The right flank of a camera drone needs a bright cover that keeps hands off the boards yet lets out up to 9 W of heat, in sun and dust. With the origin on the ground under the centre, x aft and z up, it fits over 5 mm standoffs at y = 25 and x = −76, 43.3 and 90.5, under a roof 59.4 mm wide whose underside is at z = 112.5 mm over the centre and falls 3.6° toward the nose; the front arm's top, at z = 83, crosses the wall from x = −72 to −36, and wires come out just above the arms at x = −71 to −61 and 33 to 50. The yearly need is 5,000, plus as many mirrored for the left, where a USB-C plug enters at x = −4.5, z = 95.7, and a beeper under the roof sounds at x = −9.

Sun and a lasting colour point to ASA, moulded with a 2 mm wall. The cover is 215 mm long and 34.5 mm high, and follows the roof's slope.

It has no screws. Four eyes slide down over the standoffs, and the roof shuts them in with 0.1 mm to spare. The eyes at the front standoff are round and locate the cover; the other two are slots 0.8 mm longer than wide, which take up the scatter in moulded length. One slide from above cores all four.

The lower edge steps over the front arm with 0.2 mm to spare and rises into two reliefs for the wires. A lip flares 5 mm outward over the front relief. Fourteen 6 mm vents let air through. A 17 × 9 mm window passes the USB-C plug, and a 17 × 6.5 mm port lets the beeper out. Both are in this hand too, so that the two covers stay true mirror images.

CAD program (build123d, mm):

```python
"""Right cover. Lime side cover with its vents, USB window, sound port and wire reliefs."""

import math
from build123d import *

ARM_ANGLE = 30
ARM_SCREWS = (32, 50)
RAKE, TOP_Z = 3.6, 112.5  # top plate and side covers fall toward the nose; the plate's underside over the centre
SLOPE = math.tan(math.radians(RAKE))
STANDOFF_Y = ARM_SCREWS[1] * math.sin(math.radians(ARM_ANGLE))
STANDOFF_X = (-124, -76, ARM_SCREWS[1] * math.cos(math.radians(ARM_ANGLE)), 90.5)
DRAFT = 1
COVER_X, COVER_Z, COVER_H = (-119.5, 95.2), 82, 34.5
COVER_Y, COVER_T, COVER_BLEND = 30, 2, 0.5
SWELL = ((-68, 0), (-46, 1.4), (8, 1.4), (20, 0.3), (36, 1.4), (50, 0))
VENT_D, VENT_PITCH, VENTS = 6, (16, 11), ((-93, 15.5), (-32.5, 14.5), (66, 17.5))
USB_X, USB_WINDOW, USB_H = -4.5, (17, 9), 14  # passes a USB-C plug
PORT_X, PORT, PORT_H = -9, (17, 6.5), 29.5
PIN_HOLES, PIN_HOLE_D = ((-115, 31), (83, 22.5)), 2
FRONT_RELIEF = ((-82, -1), (-73, 11), (-62, 11), (-55.5, 4.7), (-33.5, 3.3), (-31, -1))  # its low step lies on the front arm
HOOD, HOOD_OUT = ((-64, 11.2), (-61.8, 11.2), (-55.3, 4.9), (-51, 4.9), (-60.5, 13.2), (-64, 13.2)), 5  # lip that flares out over the front relief
REAR_RELIEF = ((32, -1), (32, 8), (46, 8), (56, -1))
EYE_D, EYE_BORE, EYE_T, EYE_SLOT, EYE_GAP = 8.4, 5.4, 2.2, 0.8, 0.1  # eyes that slide over the standoffs
LOW_EYES = (92, 98)


def outline(points, radius=0):
    """A closed figure through the points."""
    with BuildSketch() as s:
        with BuildLine():
            Polyline(*points, close=True)
        make_face()
        if radius:
            fillet(s.vertices(), radius)
    return s.sketch


def disc(d, x=0, y=0):
    with BuildSketch() as s:
        with Locations((x, y)):
            Circle(d / 2)
    return s.sketch


def drafted(sketch, start, end, edge=0, lean=DRAFT):
    """A prism from the height start to end, which narrows by its draft on the way; edge rounds its far end."""
    with BuildPart() as p:
        extrude(sketch, abs(end - start), dir=(0, 0, 1))
        draft(p.faces().filter_by(Axis.Z, reverse=True), Plane.XY, lean)
        if edge:
            fillet(p.edges().group_by(Axis.Z)[-1], edge)
        if end < start:
            mirror(about=Plane.XY, mode=Mode.REPLACE)
    return Pos(0, 0, start) * p.part


def under_top(x):
    """The height of the top plate's underside."""
    return TOP_Z + x * SLOPE


def raked(x, height):
    """A point of a side cover, as x and z."""
    return x, COVER_Z + height + x * SLOPE


def cover_plan(y0, y1, ends=COVER_X):
    """The cover's wall from above, with its swell over the boards."""
    with BuildSketch() as s:
        with BuildLine():
            for y in (y0, y1):
                points = [(ends[0], y), *((x, y + out) for x, out in SWELL), (ends[1], y)]
                for a, b in zip(points, points[1:]):
                    Line(a, b) if a[1] == b[1] else Spline(a, b, tangents=((1, 0), (1, 0)))
            for x in ends:
                Line((x, y0), (x, y1))
        make_face()
    return s.sketch


def high_eye(x):
    """The middle of an eye that lies close under the top plate."""
    return under_top(x - EYE_D / 2) - EYE_GAP - EYE_T / 2


def eye_bores():
    """The round bore locates a cover; the slots take the scatter of its length."""
    with BuildSketch() as s:
        add(disc(EYE_BORE, STANDOFF_X[1], STANDOFF_Y))
        with Locations(*[(x, STANDOFF_Y) for x in STANDOFF_X[2:]]):
            SlotOverall(EYE_BORE + EYE_SLOT, EYE_BORE)
    return s.sketch


def cover_eye():
    """About its standoff; it thins toward its tip."""
    r, root, lean = EYE_D / 2, COVER_Y + COVER_T - 0.4 - STANDOFF_Y, math.tan(math.radians(DRAFT))
    thin = EYE_T / 2 - lean * (root + r)
    with BuildPart() as p:
        with BuildSketch():
            with BuildLine():
                Polyline((-r, 0), (-r - lean * root, root), (r + lean * root, root), (r, 0))
                ThreePointArc((r, 0), (0, -r), (-r, 0))
            make_face()
        extrude(amount=EYE_T, both=True)
        extrude(Plane.YZ * outline([(root, -EYE_T / 2), (root, EYE_T / 2), (-r - 1, thin), (-r - 1, -thin)]), EYE_D, both=True, mode=Mode.INTERSECT)
    return p.part


face, (_, front, middle, rear) = COVER_Y + COVER_T, STANDOFF_X
with BuildPart() as p:
    extrude(cover_plan(COVER_Y, face), 2 * COVER_Z, dir=(0, 0, 1))
    with BuildSketch(Plane.XZ) as side:
        add(outline([raked(COVER_X[0], 0), raked(COVER_X[1], 0), raked(COVER_X[1], COVER_H), raked(COVER_X[0], COVER_H)], 2.5))
        for relief in (FRONT_RELIEF, REAR_RELIEF):
            add(outline([raked(*corner) for corner in relief]), mode=Mode.SUBTRACT)
        fillet([v for v in side.vertices() if 7 < v.Y - raked(v.X, 0)[1] < 12], 2.5)
        vents = [raked(x + i * VENT_PITCH[0] / 2, z + j * VENT_PITCH[1] / 2) for x, z in VENTS for i, j in ((-1, -1), (-1, 1), (0, 0), (1, -1), (1, 1))]
        with Locations(*vents[1:]):  # the front cluster has four
            Circle(VENT_D / 2, mode=Mode.SUBTRACT)
        with Locations(*[raked(*hole) for hole in PIN_HOLES]):
            Circle(PIN_HOLE_D / 2, mode=Mode.SUBTRACT)
        for at, size in (((USB_X, USB_H), USB_WINDOW), ((PORT_X, PORT_H), PORT)):
            with Locations(raked(*at)):
                RectangleRounded(*size, 1, rotation=RAKE, mode=Mode.SUBTRACT)
    extrude(amount=-2 * face, mode=Mode.INTERSECT)
    skin = [f for f in p.faces() if f.normal_at().Y > 0.9]
    fillet([e for f in skin for e in f.edges() if sum(e in other.edges() for other in skin) == 1], COVER_BLEND)
    add(Rot(90, 0, 0) * drafted(outline([raked(*corner) for corner in HOOD]), COVER_BLEND - face, -face - HOOD_OUT))
    with Locations(*[(x, STANDOFF_Y, z) for x, z in ((front, high_eye(front)), (front, LOW_EYES[0]), (middle, LOW_EYES[1]), (rear, high_eye(rear)))]):
        add(cover_eye())
    extrude(eye_bores(), 2 * COVER_Z, dir=(0, 0, 1), mode=Mode.SUBTRACT)

result = p.part
```
